- Shuts the open side of the last terminal housing in a row, where a live clamp would otherwise be within reach.
- Datum: u outward from the face of the rail that carries the row, h upward from the rail's top edge.
- Housing: spans u 0 to 22.7 and h -12 to 13. Its open side has two sockets, 1.1 x 5.6 mm and 6.5 deep, centred at u 3.7, h 9.2 and u 19.1, h 8.4. Each has a shallow groove across it, 0.8 mm below the face.
- A cover below the housing reaches down to h -20.5 between u 19 and 22; its side should be shielded too.
- Pushed on by hand, no tool; not removed in service.
- Live parts to 604 V; flame-retardant material required.
- 12,000 a year.

It is a flat lid with two keys, moulded in flame-retardant PA6 in a plain two-plate mould parted at the outer face.

The plate is 1.5 mm thick and follows the housing's side outline. In front it runs on down to h -20.5 as a skirt, so that it also shields the side of the cover below.

The keys are 2.5 mm long and 0.08 mm larger than their sockets, which makes a light press fit. Across each key runs a bead 0.2 mm high and 2 mm long, 0.8 mm from the face. It clicks into the socket's groove, so the fitter feels when the plate is home and the plate does not creep off again. The bead is low enough to strip from the mould without a slide. The two keys stand 15 mm apart, which keeps the plate from turning.

CAD program (FreeCAD, mm):

```python
"""End plate. Drawn where it sits on a housing."""

import math

import FreeCAD as App
import Part
from FreeCAD import Vector

DRAFT = 0.6  # degrees, on the deep walls of the mouldings
POLE_PITCH = 8
END_PLATE_T = 1.5
BACK_U, FRONT_U, BROW_U, LIP_U = 2, 22, 21, 22.7
TOP_H = 13
LIP_H = 10.3
BROW_H = 4.4
UNDER_H = -12
KEYS = [(3.7, 9.2), (19.1, 8.4)]
KEY_SIZE = (1.1, 5.6)
MARKER_U, MARKER_W, MARKER_T = 18, 4.8, 0.5
PLATE_KEY_L = 2.5
KEY_TIGHT, BEAD_H, BEAD_R, BEAD_L, BEAD_AT = 0.08, 0.2, 0.3, 2, 0.8  # a bead on each key clicks into its socket
HOOK_T = 3.2
POCKET_PLAY = 0.2
SKIRT = [(13.6, UNDER_H), (19, -20.5), (FRONT_U, -20.5)]


def open_side(u, h, out=0):
    """A point in a housing's (u, h) plane, or out from it."""
    return Vector(POLE_PITCH / 2 - out, -u, h)


def polygon(*points, out=0):
    return Part.makePolygon([open_side(u, h, out) for u, h in points])


def terminal_outline(*underside):
    """Side outline of housing and end plate; its heel bears on the whole height of the rail's face."""
    r = (TOP_H - LIP_H) * 0.7
    marker_half = MARKER_W / 2 + POCKET_PLAY
    lines = polygon((LIP_U - r, TOP_H),
                    (MARKER_U + marker_half, TOP_H), (MARKER_U + marker_half, TOP_H - MARKER_T),
                    (MARKER_U - marker_half, TOP_H - MARKER_T), (MARKER_U - marker_half, TOP_H),
                    (BACK_U, TOP_H), (BACK_U, HOOK_T), (0, HOOK_T),
                    (0, UNDER_H), *underside, (FRONT_U, BROW_H), (BROW_U, BROW_H), (BROW_U, LIP_H), (LIP_U, LIP_H),
                    (LIP_U, TOP_H - r))
    k = r * (1 - math.sqrt(0.5))
    corner = Part.Arc(open_side(LIP_U, TOP_H - r), open_side(LIP_U - k, TOP_H - k), open_side(LIP_U - r, TOP_H))
    return Part.Face(Part.Wire(lines.Edges + [corner.toShape()]))


def key(u, h):
    sections = []
    for out in (0, PLATE_KEY_L):
        inset = out * math.tan(math.radians(DRAFT))
        a = (KEY_SIZE[0] + KEY_TIGHT) / 2 - inset
        b = (KEY_SIZE[1] + KEY_TIGHT) / 2 - inset
        sections.append(polygon((u - a, h - b), (u + a, h - b), (u + a, h + b), (u - a, h + b), (u - a, h - b), out=out))
    return Part.makeLoft(sections, True, True)


def key_beads(tight):
    """A bead across each key, or its groove in a socket; low enough to strip from the mould."""
    return [Part.makeCylinder(BEAD_R + tight / 2, BEAD_L,
                              open_side(u + BEAD_R - BEAD_H - KEY_SIZE[0] / 2, h - BEAD_L / 2, BEAD_AT),
                              Vector(0, 0, 1))
            for u, h in KEYS]


plate = terminal_outline(*SKIRT).extrude(Vector(END_PLATE_T, 0, 0))
keys = [key(u, h) for u, h in KEYS]

result = plate.multiFuse(keys + key_beads(KEY_TIGHT)).removeSplitter()
Part.show(result)
```
